Carries a robot's tool drive and tilts ±125 degrees about the wrist. From the wrist centre, x runs to the tool and y along the tilt axis, to the left.
- Right: tilt reducer's flange at y -122, its 168 mm nose reaching y -93; twelve M8 on 186 mm.
- Front: tool reducer at x 155, 130 mm pilot 7 mm deep, M8 every 30 degrees from 15 on 168 mm; two places may stay empty.
- Left: 50 mm bearing cartridges along y at x 0 and 108, flanges at y 72; a 20 mm idler stud at x 54; three 58 mm gears from y 82 to 98, under a flat cover at y 104.
- A bevel pair runs where the x 108 shaft meets the tool axis.
- The wrist body between the sides is 108 mm across, ending at y 56, and 162 mm from y -90 to -69. At zero tilt its neck runs to the rear along x, 104 mm across as far as x -143 and widening to 112 mm at x -178.
- Load 165 kg, 552 mm from the tilt axis; drive peak 2,560 N m.
- Grease inside, spray outside; 2,000 a year.

The wrist body has to pass through the middle, so the housing is a fork: a drum ring on the right, a gear case on the left and a 22 mm front plate that joins them. Ductile iron, sand-cast in a package of cores, gives the gear room and the bevel box in one piece. The seats are then milled from three sides.

The ring is 218 mm outside and 28 mm long. Its twelve M8 screws, at about 27 kN each, hold 12 x 27,000 x 0.15 x 0.093 = 4,500 N m by friction, above the drive's peak.

The gear room's ends are 76 mm across and leave 9 mm round the gears, inside 14 mm side walls. The bevel box is 66 mm across, and its rear stays 21 mm clear of the wrist body's 108 mm barrel. At full tilt the neck lies 55 degrees from the tool axis, and the box clears it by 108 x sin 55° - 33 - 52 = 3.5 mm.

A square rear edge on the front plate, at x 133 and 95 mm from the tool axis, would then come to 133 x sin 55° - 95 x cos 55° = 54.5 mm from the neck's axis, where the neck's radius is 53.3 mm. The 1.2 mm between them is less than two sand castings can be trusted to keep, so that edge has a 5 mm chamfer at 45 degrees, top and bottom, cast in. Its nearer corner, at x 133 and 90 mm from the tool axis, comes to 133 x sin 55° - 90 x cos 55° = 57.3 mm, where the neck's radius is 52.8 mm, which leaves 4.5 mm.

The front has ten screws. The two places nearest the gear case stay empty, because the gear room comes within 14 mm of the seat there, and their 17.5 mm deep holes would break into it.

CAD program (FreeCAD, mm):

```python
"""Tilting housing."""

import math
import FreeCAD as App
import Part
from FreeCAD import Vector

DRAFT = 1.5
STOCK = 3  # on cast faces that are machined
LEAD_IN, LEAD_IN_L = 0.8, 1.4  # at 30 degrees, into the seat of a bearing, seal or spigot
CUTTER_R = 10  # corners of milled flats
DRILL_POINT = 0.3  # of the diameter
PITCH = {4: 0.7, 6: 1, 8: 1.25}
CORE = {4: 3.3, 6: 5, 8: 6.8}
TOOLING = 8  # holes by which a casting is screwed to the machine table
DOWELS = {8: 16}  # ISO 2338: length
MARK_D = 4


def sin(angle):
    return math.sin(math.radians(angle))


def cos(angle):
    return math.cos(math.radians(angle))


def spaced(count, first=0):
    return tuple(first + 360 * k / count for k in range(count))


def frame(axis, angle):
    return lambda x=0, y=0, z=0: App.Placement(Vector(x, y, z), App.Rotation(axis, angle))


up = frame(Vector(0, 0, 1), 0)
left, right = frame(Vector(1, 0, 0), -90), frame(Vector(1, 0, 0), 90)  # z along +y and -y
fore = frame(Vector(1, 1, 1), 120)  # x along +y, z along +x


def put(shape, place):
    return shape.transformed(place.toMatrix())


def on_spots(face, spots):
    return [face * App.Placement(Vector(u, v, 0), App.Rotation()) for u, v in spots]


def on_circle(face, circle, angles):
    return on_spots(face, [(circle / 2 * cos(a), circle / 2 * sin(a)) for a in angles])


J5_THICK, J5_NOSE, J5_DOWEL = 14, 168, 8
J5_CASE_BOLTS = (186, spaced(12, 15))  # circle, angles
J6_PILOT, J6_BACK, J6_DOWEL = 130, 7, 8
J6_CASE_BOLTS = (168, spaced(12, 15)[1:-1])
J5_SEAT = -136
TILT_DRUM, TILT_DRUM_Y = 218, (J5_SEAT + J5_THICK, -94)
J6_SEAT, TILT_PLATE, TILT_PLATE_T = 155, 190, 22
TILT_CHAMFER = 5  # on the plate's rear edge, top and bottom, where the wrist's neck passes at full tilt
J6_AT = fore(J6_SEAT)
CASE_Y, CASE_FLOOR, CASE_W, CASE_REAR, CASE_ROOM, CASE_CORNER = (58, 104), 72, 104, -48, 76, 30
IDLER_X = 2 * 27  # module and teeth of the transfer gears
LAY_X = 2 * IDLER_X
BEVEL_BOX, CARTRIDGE_D, CARTRIDGE_BOLTS = 66, 50, (62, spaced(4, 45))
GEAR_COVER_HOLES = [(x, side * z) for x, z in ((-31, 35), (IDLER_X, 45), (140, 38)) for side in (1, -1)]


def polygon(points):
    return Part.Face(Part.makePolygon(points + points[:1]))


def prism(points, high, place):
    face = polygon([Vector(u, v, 0) for u, v in points])
    return put(face.extrude(Vector(0, 0, high)), place)


def turned(points):
    """A solid of revolution through (r, z) points from the axis to the axis."""
    return polygon([Vector(r, 0, z) for r, z in points]).revolve(Vector(0, 0, 0), Vector(0, 0, 1), 360)


def rod(d, z0, z1, place):
    return put(Part.makeCylinder(d / 2, z1 - z0, Vector(0, 0, z0)), place)


def arc(x, y, z, r, start, end):
    return Part.makeCircle(r, Vector(x, y, z), Vector(0, 0, 1), start, end)


def joined(arcs):
    """A closed wire of arcs and the lines between them."""
    edges = []
    for a, b in zip(arcs, arcs[1:] + arcs[:1]):
        edges += [a, Part.makeLine(a.valueAt(a.LastParameter), b.valueAt(b.FirstParameter))]
    return Part.Wire(edges)


def outline(x0, x1, y, r0, r1, z=0):
    """A rectangle from x0 to x1 and from -y to y, its corners rounded by r0 at x0 and r1 at x1."""
    return joined([
        arc(x1 - r1, r1 - y, z, r1, 270, 360),
        arc(x1 - r1, y - r1, z, r1, 0, 90),
        arc(x0 + r0, y - r0, z, r0, 90, 180),
        arc(x0 + r0, r0 - y, z, r0, 180, 270),
    ])


def drafted_case(front, high, edge):
    """A block that stands on its outline, with draft, its top edge rounded."""
    inset = high * math.tan(math.radians(DRAFT))
    base = outline(CASE_REAR, front, CASE_W / 2, CASE_CORNER, 4)
    top = outline(CASE_REAR + inset, front - inset, CASE_W / 2 - inset, CASE_CORNER - inset, 4 - inset, high)
    block = Part.makeLoft([base, top], True, True)
    return block.makeFillet(edge, [e for e in block.Edges if abs(e.CenterOfMass.z - high) < 0.001])


def flowing(points, radius):
    """A solid of revolution through (r, z) points from the axis to the axis, its corners blended."""
    solid = turned(points)
    return solid.makeFillet(radius, [e for e in solid.Edges if type(e.Curve) is Part.Circle])


def hole(place, d, depth, tap=0, thread=0, above=0):
    r = d / 2
    top = [(tap / 2, above), (tap / 2, -thread), (r, -thread)] if tap else [(r, above)]
    return put(turned([(0, above), *top, (r, -depth), (0, -depth - DRILL_POINT * d)]), place)


def tapped(places, m, thread, above=0):
    return [hole(p, CORE[m], thread + 2 * PITCH[m], m, thread, above) for p in places]


def drilled(places, d, depth, above=0):
    return [hole(p, d, depth, above=above) for p in places]


def dowelled(face, circle, d):
    return drilled(on_circle(face, circle, (180,)), d, DOWELS[d] / 2 + 1)


def zero_marks(*places):
    return drilled(places, MARK_D, 0.5, 1)


def flat(place, wide, long, above):
    """A milled oblong face."""
    face = Part.Face(outline(-wide / 2, wide / 2, long / 2, CUTTER_R, CUTTER_R))
    return put(face.extrude(Vector(0, 0, above)), place)


def seat(place, d, above):
    """A milled round face and the bore over it."""
    return rod(d, 0, above, place)


def lead(place, d, mouth):
    """The lead-in of a seat, at the height of its mouth."""
    cone = Part.makeCone(d / 2 - LEAD_IN, d / 2 + 1.25 * LEAD_IN, 2.25 * LEAD_IN_L, Vector(0, 0, mouth - 2 * LEAD_IN_L))
    return put(cone, place)


def tilt_casting():
    back, front, outer = J6_SEAT - TILT_PLATE_T, J6_SEAT + STOCK, TILT_DRUM_Y[0] - STOCK
    deep = TILT_DRUM_Y[1] - outer
    drum = rod(TILT_DRUM, 0, deep, left(y=outer)).fuse(
        prism([(15, -TILT_DRUM / 2 + 2), (front - 4, -82), (front - 4, 82), (15, TILT_DRUM / 2 - 2)], deep, left(y=outer))
    ).removeSplitter()
    drum = drum.makeFillet(4, [e for e in drum.Edges if abs(e.CenterOfMass.y - TILT_DRUM_Y[1]) < 0.001])
    plate = rod(TILT_PLATE, 0, front - back, fore(back)).fuse(
        prism([(outer + 1, -84), (-8, -TILT_PLATE / 2 + 1), (-8, TILT_PLATE / 2 - 1), (outer + 1, 84)], front - back, fore(back))
    ).removeSplitter()
    housing = drum.fuse(plate).removeSplitter()

    low, high = TILT_PLATE / 2 - TILT_CHAMFER - 1, TILT_PLATE / 2 + 1
    housing = housing.cut([
        prism([(back - 1, way * low), (back + TILT_CHAMFER + 1, way * high), (back - 1, way * high)], TILT_PLATE, left(y=-TILT_PLATE / 2))
        for way in (1, -1)
    ])

    case = put(drafted_case(front - 1, CASE_Y[1] + STOCK - CASE_Y[0], 2), right(y=CASE_Y[1] + STOCK))
    bevel_box = put(flowing([(0, -36), (BEVEL_BOX / 2, -35), (BEVEL_BOX / 2, CASE_FLOOR - 4), (0, CASE_FLOOR - 4)], 8), left(LAY_X))
    neck = rod(BEVEL_BOX - 2, LAY_X, back + 1, fore())
    for part in (case, bevel_box, neck):
        housing = housing.fuse(part).removeSplitter()

    room_r = (CASE_ROOM - 2) / 2
    room = Part.Face(joined([arc(LAY_X / 2, 0, 0, room_r, -90, 90), arc(-LAY_X / 2, 0, 0, room_r, 90, 270)]))
    return housing.cut([
        put(room.extrude(Vector(0, 0, 40)), left(IDLER_X, CASE_FLOOR + STOCK)),
        rod(J5_NOSE - 2 * STOCK, outer, TILT_DRUM_Y[1], left()),
        rod(CARTRIDGE_D - 2 * STOCK, CASE_Y[0] - 1, CASE_Y[1], left()),
        rod(CARTRIDGE_D - 2 * STOCK, -20, CASE_Y[1], left(LAY_X)),
        rod(CARTRIDGE_D - 2 * STOCK - 2, LAY_X, front, fore()),
    ]).removeSplitter()


DRUM_BORE = (right(y=TILT_DRUM_Y[1] + 1), J5_NOSE, TILT_DRUM_Y[1] - TILT_DRUM_Y[0] + 1)
IDLE_BORE = (left(0, CASE_Y[0] - 1), CARTRIDGE_D, CASE_FLOOR - CASE_Y[0] + 1)
LAY_BORE = (left(LAY_X, 4), CARTRIDGE_D, CASE_FLOOR - 4)
J6_BORE = (fore(J6_SEAT - J6_BACK - 1), J6_PILOT, J6_BACK + 1)
LED_IN = [DRUM_BORE, IDLE_BORE, LAY_BORE, J6_BORE]
TILT_CUTS = [
    flat(right(25, TILT_DRUM_Y[0]), 290, TILT_DRUM + 20, STOCK + 1),
    flat(left(IDLER_X, CASE_Y[1]), 230, CASE_W + 20, STOCK + 1),
    flat(left(IDLER_X, CASE_FLOOR), LAY_X, CASE_ROOM - 12, STOCK + 1),
    *(seat(left(x, CASE_FLOOR), CASE_ROOM, CASE_Y[1] - CASE_FLOOR) for x in (0, LAY_X)),
    flat(fore(J6_SEAT, -8), 250, TILT_PLATE + 20, STOCK + 4),
    *(seat(*bore) for bore in LED_IN),
    seat(fore(LAY_X + 4), CARTRIDGE_D + 2, J6_SEAT - J6_BACK - LAY_X - 5),
]
J6_INLET = up(LAY_X, -10, BEVEL_BOX / 2)
TILT_HOLES = [
    *tapped([J6_INLET], 6, 13, 1),
    *tapped(on_circle(right(y=TILT_DRUM_Y[0]), *J5_CASE_BOLTS), 8, 19),
    *tapped(on_circle(J6_AT, *J6_CASE_BOLTS), 8, 15),
    *tapped([p for x in (0, LAY_X) for p in on_circle(left(x, CASE_FLOOR), *CARTRIDGE_BOLTS)], 4, 9),
    *tapped(on_spots(left(y=CASE_Y[1]), GEAR_COVER_HOLES), 6, 14),
    *drilled([left(IDLER_X, CASE_FLOOR)], 20, CASE_FLOOR - CASE_Y[0] + 1),
    *dowelled(right(y=TILT_DRUM_Y[0]), J5_CASE_BOLTS[0], J5_DOWEL),
    *dowelled(J6_AT, J6_CASE_BOLTS[0], J6_DOWEL),
    *zero_marks(left(-J5_NOSE / 2 - 5, TILT_DRUM_Y[1]), up(J6_SEAT - 5, 0, TILT_PLATE / 2)),
]
TILT_TOOLING = drilled(
    on_spots(left(y=TILT_DRUM_Y[1]), [(105, 70), (105, -70)])
    + on_circle(left(y=TILT_DRUM_Y[1]), J5_CASE_BOLTS[0], (90, 150, 210, 270)),
    TOOLING, 32, 1)

housing = tilt_casting()
housing = housing.cut(TILT_CUTS).removeSplitter()
housing = housing.cut([lead(*bore) for bore in LED_IN]).removeSplitter()
housing = housing.cut(TILT_HOLES + TILT_TOOLING).removeSplitter()

result = housing
Part.show(result)
```
